This is the running surface of a driven wheel on an indoor vehicle that works eight-hour shifts on dry concrete. It covers a steel hub 134 mm across and 40 mm wide, whose axle runs 75 mm above the floor. The wheel carries up to 590 N, turns at up to 100 rpm and passes on up to 33 N m in either direction. It must grip the floor and run true to the axle. Above, the wheel reaches into a 50 mm wide opening in the chassis, centred on it. Yearly need: 240.

Grip and wear together call for a tough elastomer, so the tread is TPU of 93 Shore A. It is moulded directly round the hub, which is first coated with a bonding agent. The bond has π × 134 × 40 = 16,800 mm² to carry 33 N m / 0.067 m = 490 N, only 0.03 MPa.

The tread is 8 mm thick at the middle, for the 150 mm the axle height asks, and as wide as the hub, so 5 mm stays free each side in the opening.

Its surface is slightly crowned: 150 mm across at mid-width and 149 near the edges. The mould parts at this crown, and the 1.6° slopes let both halves come off. Over the last 2 mm each edge drops to 145 mm.

CAD program (FreeCAD, mm):

```python
"""Wheel tread. 93 Shore A polyurethane, bonded on the hub in the mould."""

import FreeCAD as App
import Part
from FreeCAD import Vector

WHEEL_D = 150
WHEEL_W = 40
TREAD = 8


def half_section(points):
    """The face to revolve about z, from (diameter, z) points."""
    corners = [Vector(d / 2, 0, z) for d, z in points]
    return Part.Face(Part.makePolygon(corners + corners[:1]))


HUB_D = WHEEL_D - 2 * TREAD

tread = half_section([(HUB_D, 0), (WHEEL_D - 5, 0), (WHEEL_D - 1, 2), (WHEEL_D, WHEEL_W / 2),
                      (WHEEL_D - 1, WHEEL_W - 2), (WHEEL_D - 5, WHEEL_W), (HUB_D, WHEEL_W)]
                     ).revolve(Vector(0, 0, 0), Vector(0, 0, 1), 360)

result = tread
Part.show(result)
```
